- Last gear of a blind drive; it turns the chain wheel's shaft.
- Datum: shaft axis, z from the housing's back.
- Shaft: 5.94 mm steel, knurled from z 10.5 to 16.5, with a groove 5 mm across from z 7.9 to 9.5.
- Driven by an acetal pinion: 11 teeth, module 1, 20 degrees, profile shift +0.3, z 3.9 to 9.8, centres 19.5 mm apart, ratio 28:11.
- Bushes end at z 6 and z 20.2; a 10 mm washer, 0.5 thick, goes before each. The rear bush's boss is 12 mm across up to z 6.
- Chamber: floor at z 3.5, 29.8 mm across there, widening upward to the lid at z 15. From there the hub stands in a well in the lid, 13 mm across and narrowing to 12.8 at the front bush.
- The pinion's own wheel passes from z 9.8 up, 8.5 mm from this axis.
- 0.5 N m at 30 rpm; 1.53 N m standing still. Greased.
- Yearly need: 50,000.

With centres and ratio given, this is 28 teeth of module 1, shifted by -0.3 to match the pinion. The tips are then 29.4 mm across, which clears the chamber.

At 0.5 N m the teeth carry 36 N over 5.4 mm of face, about 24 MPa at the root with a form factor of 0.28. The standing load makes that 73 MPa. Glass-filled nylon bears it, and it runs well on the acetal pinion.

I mould the gear straight onto the finished shaft. The plastic fills groove and knurl, so there is no key and no pressing, and the mould holds the shaft by its journals so the teeth run true.

The rear face is hollowed 19.4 mm across and 2.8 deep, so the rim reaches round the bush's boss while the hub stops at its washer. Above the teeth the hub is 10 mm across, clear of the passing wheel and of the lid's well, and runs up to z 19.5. That leaves 0.2 mm of play at each end.

The part in CadQuery (millimetres):

```python
"""Output gear. Moulded onto the shaft; its hub runs between the two thrust washers."""

from math import acos, asin, cos, pi, radians, sin, tan
import cadquery as cq

WALL = 2
DRAFT = 1
PARTING = 23  # where the shells meet
DECK = PARTING + WALL  # floor of the chain chamber
FRONT_DRAFT = 3
PRESSURE_ANGLE, SHIFT, BACKLASH, ROOT_FILLET = 20, 0.3, 0.08, 0.35  # the fillet is in modules
OUT_MODULE = 1
OUT_TEETH = 28
OUT_Z, OUT_FACE, OUT_HUB_D, OUT_RIM_D = 3.9, 5.4, 10, 19.4
END_PLAY = 0.2  # at each end of a gear
SHAFT_D, SHAFT_PLAY, SHAFT_FOOT, SHAFT_TOP = 6, 0.03, 2.3, 31.7
KEY_GROOVE_D = 5
KEY_GROOVE_Z = 7.9
KEY_GROOVE_W = 1.6
BUSH_L = 4
BUSH_LIP = 0.8
REAR_BUSH_Z, FRONT_BUSH_Z = WALL, DECK - BUSH_LIP - BUSH_L
WASHER_T = 0.5
OUT_RECESS_Z = REAR_BUSH_Z + BUSH_L + WASHER_T + END_PLAY
OUT_HUB_TOP = FRONT_BUSH_Z - END_PLAY - WASHER_T


def peg(d, z0, z1, angle):
    """A round boss or core pin, d across at z0 and narrowing toward z1."""
    height = z1 - z0
    cone = cq.Solid.makeCone(d / 2, d / 2 - height * tan(radians(angle)), height, cq.Vector(0, 0, z0))
    return cq.Workplane(obj=cone)


def gear_outline(plane, module, teeth, shift=0.0, backlash=BACKLASH):
    """Involute teeth with rounded roots, one of them centred on +x."""
    involute = lambda angle: tan(angle) - angle
    pressure = radians(PRESSURE_ANGLE)
    pitch = module * teeth / 2
    base, tip, root = pitch * cos(pressure), pitch + module * (1 + shift), pitch - module * (1.25 - shift)
    half = (pi / 2 + 2 * shift * tan(pressure)) / teeth - backlash / (2 * pitch) + involute(pressure)
    # the fillet touches the root circle and the radial line under the involute
    rho = ROOT_FILLET * module
    centre = root + rho
    start, toe = (centre**2 - rho**2) ** 0.5, half + asin(rho / centre)
    radii = [base + (tip - base) * k / 4 for k in range(5)]
    flank = [(r, half - involute(acos(base / r))) for r in radii]
    polar = lambda r, angle: (r * cos(angle), r * sin(angle))
    step = 2 * pi / teeth

    outline = plane.moveTo(*polar(root, -toe))
    for k in range(teeth):
        mid = k * step
        outline = (
            outline.radiusArc(polar(start, mid - half), rho)
            .lineTo(*polar(base, mid - half))
            .spline([polar(r, mid - angle) for r, angle in flank[1:]], includeCurrent=True)
            .threePointArc(polar(tip, mid), polar(tip, mid + flank[-1][1]))
            .spline([polar(r, mid + angle) for r, angle in flank[-2::-1]], includeCurrent=True)
            .lineTo(*polar(start, mid + half))
            .radiusArc(polar(root, mid + toe), rho)
            .threePointArc(polar(root, mid + step / 2), polar(root, mid + step - toe))
        )
    return outline.close()


def make_output_shaft():
    """A knurl, which isn't drawn, and a groove key it into the gear."""
    groove = (
        cq.Workplane("XY", origin=(0, 0, KEY_GROOVE_Z))
        .circle(SHAFT_D / 2)
        .circle(KEY_GROOVE_D / 2)
        .extrude(KEY_GROOVE_W)
    )
    return (
        cq.Workplane("XY", origin=(0, 0, SHAFT_FOOT))
        .circle(SHAFT_D / 2 - SHAFT_PLAY)
        .extrude(SHAFT_TOP - SHAFT_FOOT)
        .cut(groove)
    )


result = (
    gear_outline(cq.Workplane("XY", origin=(0, 0, OUT_Z)), OUT_MODULE, OUT_TEETH, -SHIFT)
    .extrude(OUT_FACE)
    .union(peg(OUT_HUB_D, OUT_Z + OUT_FACE, OUT_HUB_TOP, DRAFT))
    .cut(peg(OUT_RIM_D, OUT_Z, OUT_RECESS_Z, FRONT_DRAFT))
    .cut(make_output_shaft())
)
```
